- Finger nut that sets the spring load on a small valve's plug. Datum: the lower face of the washer above it.
- The plug's PTFE tail, M10 × 1, reaches 9.4 mm below the datum.
- Between washer and nut lies a rubber O-ring, 10 × 3. In use it is squeezed by 0.6 mm and pushes back with 34 N. It must never be squeezed by more than 30%, and the fitter should find the setting without a gauge.
- The washer is 21 mm across and turns with the tail.
- The bench is 12.5 mm below the datum when the vessel's lid is put down, and must not be touched.
- Room temperature, occasional washing.
- 10,000 a year.

The setting has to be found by feel, so the nut carries a cup 2.15 mm deep round the O-ring. The fitter runs it up until the cup's rim meets the washer, then backs off a quarter turn. On a 1 mm pitch that opens 0.25 mm and leaves the ring 2.4 mm high, squeezed by 0.6 mm. At the stop the squeeze is 0.85 mm, or 28%, so the ring can't be overloaded.

The cup is 21 mm outside, like the washer, with a rim 1.5 mm wide. Below its floor the hub is 16 mm across with twelve flutes for the fingers. The 7 mm of thread ends level with the tail, 3 mm above the bench.

It is injection moulded in polypropylene. The thread forms on a core that unscrews, and a countersink helps it start on the soft PTFE.

CAD program (CadQuery, mm):

```python
"""Nut. The floor of its cup, which bears on the spring ring, lies at z = 0."""

from math import radians, tan
import cadquery as cq

DRAFT, LEAD_IN = 1, 0.5
BARREL_FOOT = -8
TAIL_D = 10
TAIL_PITCH = 1
WASHER_D = 21
WASHER_T = 2.5
SPRING_CORD, SPRING_SQUEEZE = 3, 0.6  # O-ring 10 x 3, silicone of 50 Shore A
NUT_D, NUT_H, NUT_BACK_OFF = 16, 7, 90
CUP_WALL, CUP_FLOOR = 1.5, 2
FLUTES, FLUTE_R, FLUTE_DEPTH = 12, 1.3, 0.7
WASHER_Z = BARREL_FOOT - WASHER_T
NUT_Z = WASHER_Z - SPRING_CORD + SPRING_SQUEEZE
CUP_DEPTH = WASHER_Z - NUT_Z - TAIL_PITCH * NUT_BACK_OFF / 360


def lean(height, angle=DRAFT):
    return height * tan(radians(angle))


cup_r = WASHER_D / 2 - CUP_WALL
down = cq.Vector(0, 0, -1)

# Fluted hub
core = cq.Solid.makeCone(NUT_D / 2, NUT_D / 2 - lean(NUT_H), NUT_H, dir=down)
flute = cq.Solid.makeCone(FLUTE_R, FLUTE_R + lean(NUT_H), NUT_H, dir=down)
hub = (
    cq.Workplane("XY")
    .newObject([core])
    .polarArray(NUT_D / 2 + FLUTE_R - FLUTE_DEPTH, 0, 360, FLUTES)
    .eachpoint(lambda loc: flute.moved(loc), combine="cut")
)

# Cup
cup = (
    cq.Workplane("XZ")
    .polyline([
        (0, 0),
        (cup_r - lean(CUP_DEPTH), 0),
        (cup_r, CUP_DEPTH),
        (WASHER_D / 2, CUP_DEPTH),
        (WASHER_D / 2 - lean(CUP_DEPTH + CUP_FLOOR), -CUP_FLOOR),
        (0, -CUP_FLOOR),
    ])
    .close()
    .revolve(360, (0, 0, 0), (0, 1, 0))
    .faces("<Z").edges().fillet(1)
    .faces("+Z").faces("<Z").edges().fillet(0.5)
)

nut = (
    hub.union(cup)
    .pushPoints([(0, 0)])
    .cskHole(TAIL_D, TAIL_D + 2 * LEAD_IN, 90)
)

result = nut
```
